Design the double-acting piston that drives a tool changer's lock. Heights count forward from its rear stop face, at rest on a flat cover.

- Cylinder: 80 mm bore, 0.39 to 0.68 MPa, so up to 3.42 kN. Stroke 17 mm.
- Rear air enters through the cylinder wall at 3.7 mm. The seal, a 74 × 3.5 O-ring, must rest ahead of 7.7 mm, where the full bore begins.
- Front air enters through the wall at 31 mm, by a drilling whose rear edge lies at 29.2 mm. The seal must stay behind that edge at full stroke.
- Ahead lies a 34 mm collar with its end at 25 mm, which stops the stroke. Round it, a wall stands at 32 mm.
- The collar guides a stem in a 20 mm bore with an O-ring, which the stem has to pass on assembly.
- The stem carries a cam: recess 17 mm wide and 5 deep, its floor at 42 mm, held by an M8 screw through a 9 mm hole. The cam is guided too.
- Behind, an M8 peg seats at 2 mm on a 14 mm shim.
- The piston must not turn while the cam's screw is tightened.
- 500 a year.

Stem and cam guide this piston at its front, so the head needn't touch the cylinder. At 79.6 mm it keeps 0.2 mm all round, and only the O-ring rubs. Its 74 mm groove squeezes the ring by 0.5 mm in 3.5, and ends at 28.85 mm at full stroke, just behind the front air's drilling.

One piece of 7075-T6 serves for head and stem. Both are turned in one chucking; a second, from behind, gives the stop face, the slot and the peg's thread. Then the piece is hard anodised. At the stem's end, 3.42 kN bears on the ring between the cam's 9 mm hole and the end chamfer: about 25 MPa, on top of the screw's clamping.

The head is 10 mm thick and stands on a 44 mm hub, 4 mm high, which leaves room for air at the wall. A slot 15 mm wide and 2 deep lets air under the hub, seats the peg's shim, and gives a tool a hold against turning.

A 38 mm nest swallows the collar, its floor at 8 mm, so the stroke ends at 17. Ahead of the 19.92 mm stem, a 30° cone runs down to the cam's pilot and opens the stem's O-ring gently.

The part in CadQuery (millimetres):

```python
"""Piston, its rear stop face at z = 0. REAR, COLLAR_END and CAM_FRONT count from the tool changer's front face, 49 mm ahead of that."""

import math
import cadquery as cq

EDGE = 0.4
GROOVE_CORNER = 0.5
DRILL_POINT = 140
BODY_H = 46
SPIGOT_H = 3
REAR = -BODY_H - SPIGOT_H
COLLAR_END = -24
STEM_D, STEM_PLAY, STEM_RAMP = 20, 0.08, 30  # a cone behind the cam's pilot leads the stem through its seal
CAM_FRONT = 6
CAM_H = 18
CAM_PILOT_D = 17
CAM_PILOT_H = 5
STROKE = 17
PISTON_D, HUB_D, HUB_H, HEAD_H = 79.6, 44, 4, 10  # cam and stem guide it, so only its seal touches the bore
NEST_D, NEST_Z = 38, COLLAR_END - STROKE - REAR
STEM_TOP = CAM_FRONT - CAM_H + CAM_PILOT_H - REAR
PISTON_GROOVE_D, PISTON_GROOVE_W = 74, 4.7
PISTON_SEAL_Z = 9.5
HUB_SLOT_W, HUB_SLOT_H = 15, 2  # lets air behind the hub, and holds the piston while the cam is tightened
CAM_THREAD, PEG_THREAD = (8, 6.8, 14.5, 17.5), (8, 6.8, 14, 16.5)  # d, drill, tapped, drilled


def tan(angle):
    return math.tan(math.radians(angle))


def chamfered(corners):
    """The points of an outline whose corners are (r, z), or (r, z, chamfer)."""
    points = []
    for k, (r, z, *size) in enumerate(corners):
        for other in (corners[k - 1], corners[(k + 1) % len(corners)]) if size else ():
            part = size[0] / math.dist((r, z), other[:2])
            points.append((r + (other[0] - r) * part, z + (other[1] - z) * part))
        points += [] if size else [(r, z)]
    return points


def turned(corners):
    """The solid of a half section, revolved about z."""
    return cq.Workplane("XZ").polyline(chamfered(corners)).close().revolve(360, (0, 0), (0, 1))


def tapped_hole(d, drill, tapped, drilled):
    """The cutter of a tapped hole that runs down from the origin."""
    return turned([
        (0, 0), (d / 2, 0), (d / 2, -tapped), (drill / 2, -tapped),
        (drill / 2, -drilled), (0, -drilled - drill / 2 / tan(DRILL_POINT / 2))])


def round_corners(part, groove_d):
    return part.edges("%CIRCLE").filter(lambda edge: abs(2 * edge.radius() - groove_d) < 0.01).fillet(GROOVE_CORNER)


def along_taper(start, r, angle):
    """The point at radius r of a taper that runs back from start."""
    return (r, start[1] - abs(r - start[0]) / tan(angle))


STEM_R, STEM_PILOT_R = (STEM_D - STEM_PLAY) / 2, (CAM_PILOT_D - STEM_PLAY) / 2
STEM_PILOT_FOOT = (STEM_PILOT_R, STEM_TOP - CAM_PILOT_H)
PISTON_SECTION = [
    (0, 0), (HUB_D / 2, 0, EDGE), (HUB_D / 2, HUB_H), (PISTON_D / 2, HUB_H, EDGE),
    (PISTON_D / 2, PISTON_SEAL_Z - PISTON_GROOVE_W / 2), (PISTON_GROOVE_D / 2, PISTON_SEAL_Z - PISTON_GROOVE_W / 2),
    (PISTON_GROOVE_D / 2, PISTON_SEAL_Z + PISTON_GROOVE_W / 2), (PISTON_D / 2, PISTON_SEAL_Z + PISTON_GROOVE_W / 2),
    (PISTON_D / 2, HUB_H + HEAD_H, EDGE), (NEST_D / 2, HUB_H + HEAD_H), (NEST_D / 2, NEST_Z), (STEM_R, NEST_Z),
    along_taper(STEM_PILOT_FOOT, STEM_R, STEM_RAMP), STEM_PILOT_FOOT, (STEM_PILOT_R, STEM_TOP - 1), (STEM_PILOT_R - 0.5, STEM_TOP), (0, STEM_TOP)]

piston = round_corners(turned(PISTON_SECTION), PISTON_GROOVE_D)
piston = (
    piston
    .cut(cq.Workplane("XY").box(PISTON_D, HUB_SLOT_W, HUB_SLOT_H, centered=(True, True, False)))
    .cut(tapped_hole(*CAM_THREAD).translate((0, 0, STEM_TOP)))
    .cut(tapped_hole(*PEG_THREAD).rotate((0, 0, 0), (1, 0, 0), 180).translate((0, 0, HUB_SLOT_H)))
)

result = piston
```
